One hand winds in a 6 kg vehicle with this arm; the reel's drum then needs 3.9 N m, and the hand should feel no more than 60 N. We build 60 reels a year, used in rain and spray.

Datum is the outer face of the reel's side plate, on the drum's axis.
- Axle: a 12 mm square with its corners turned to 16 mm, from 2 to 23 mm outside the plate, with an M6 thread in its end. A round shoulder ends at 1 mm, and a 16 mm round neck joins it to the square. An M6 × 16 cap screw with a 1.6 mm washer holds the arm on, and a 13 mm rubber plug closes the well over it. The axle floats 0.6 mm either way along its axis.
- Grip: turns on a shoulder screw, 8 mm in diameter and 50 mm long, with an 11 mm M6 end and a lock nut 7 mm high. The grip needs 38 mm of the shoulder.
- A screw head with a 12 mm washer stands on the plate 103 mm above the axis. The ground is 124 mm below it.

At 80 mm radius the hand needs 3.9/0.08 = 49 N. The arm's end sweeps 90 mm, so it passes the screw head above and the ground below.

The hub is 32 mm across in the arm and 31 mm from there to the plate. Its square socket, 12.3 mm wide and 21.5 mm deep, bottoms on the axle's end, which keeps the arm 1.5 mm off the plate, and still 0.9 mm when the axle floats inward. The torque loads the flats with about 5 MPa at their edges. The cap screw clamps a 3.5 mm web and lies in a 12.6 mm well.

The arm is 13 mm thick and tapers from hub to eye. Next to the hub, 49 N × 64 mm on a section about 30 mm wide gives under 2 MPa.

The eye is the critical place, because the grip pulls about 25 mm outside it. I sink the shoulder screw 12 mm into the eye. About the middle of that seat the lever is 31 mm: 6 × 49 × 31/(8 × 12²) = 8 MPa on the plastic. A 3 mm web under the shoulder takes the nut.

PA12, printed in nylon powder, gives the square socket without broaching. Rounded outer edges suit the hand.

The model, in CadQuery:

```python
"""Crank. The origin lies on the drum's axis at the hub's inner face, 1.5 mm outside the side plate's outer face; z points away from the plate."""

import math
import cadquery as cq

CLEAR = {2: 2.4, 3: 3.4, 4: 4.5, 5: 5.5, 6: 6.6}
PRINT_GAP = 0.3
FLANGE_Y = 24
CRANK_R, CRANK_HUB, CRANK_EYE, CRANK_L, CRANK_ARM_T, CRANK_GAP = 80, 32, 20, 33, 13, 1.5
CRANK_SEAT, CRANK_SQUARE, CRANK_SEAT_L = 16, 12, 22
GRIP_PIN, GRIP_PIN_SEAT, GRIP_PIN_WEB = (8, 50, 11), 12, 3  # shoulder screw ISO 7379, sunk in the crank's eye


def polar(r, angle):
    return r * math.cos(math.radians(angle)), r * math.sin(math.radians(angle))


CRANK_EYE_AT = (0, -CRANK_R)

CRANK_SHOULDER = FLANGE_Y + 1
CRANK_AXLE_END = CRANK_SHOULDER + CRANK_SEAT_L
CRANK_SOCKET = CRANK_AXLE_END - FLANGE_Y - CRANK_GAP  # its floor bears on the axle's end
CRANK_WEB, CRANK_WELL = CRANK_SOCKET + 3.5, 12.6

lean = math.degrees(math.asin((CRANK_HUB - CRANK_EYE) / 2 / CRANK_R))
(a, b), (c, d) = polar(CRANK_HUB / 2, -lean), polar(CRANK_EYE / 2, -lean)

arm = (
    cq.Workplane("XY")
    .workplane(offset=CRANK_L)
    .moveTo(a, b)
    .threePointArc((0, CRANK_HUB / 2), (-a, b))
    .lineTo(-c, d - CRANK_R)
    .threePointArc((0, -CRANK_R - CRANK_EYE / 2), (c, d - CRANK_R))
    .close()
    .extrude(-CRANK_ARM_T)
    .faces(">Z")
    .edges()
    .fillet(3)
)
hub = cq.Workplane("XY").circle(CRANK_HUB / 2 - 0.5).extrude(CRANK_L - CRANK_ARM_T)
eye = (
    cq.Workplane("XY")
    .workplane(offset=CRANK_L - CRANK_ARM_T)
    .pushPoints([CRANK_EYE_AT])
    .circle(CRANK_EYE / 2 - 0.5)
    .extrude(-(GRIP_PIN_SEAT + GRIP_PIN_WEB - CRANK_ARM_T))
)
socket = (
    cq.Workplane("XY")
    .rect(CRANK_SQUARE + PRINT_GAP, CRANK_SQUARE + PRINT_GAP)
    .extrude(CRANK_SOCKET)
    .intersect(cq.Workplane("XY").circle((CRANK_SEAT + PRINT_GAP) / 2).extrude(CRANK_SOCKET))
)
socket_mouth = cq.Workplane("XY").circle((CRANK_SEAT + PRINT_GAP) / 2).extrude(1.5)

crank = (
    arm.union(hub)
    .union(eye)
    .cut(socket)
    .cut(socket_mouth)
    .faces(">Z")
    .workplane(origin=(0, 0, CRANK_L))
    .tag("top")
    .cboreHole(CLEAR[6], CRANK_WELL, CRANK_L - CRANK_WEB)
    .workplaneFromTagged("top")
    .pushPoints([CRANK_EYE_AT])
    .cboreHole(2 * 3.15, GRIP_PIN[0] + 0.2, GRIP_PIN_SEAT)
)

result = crank
```
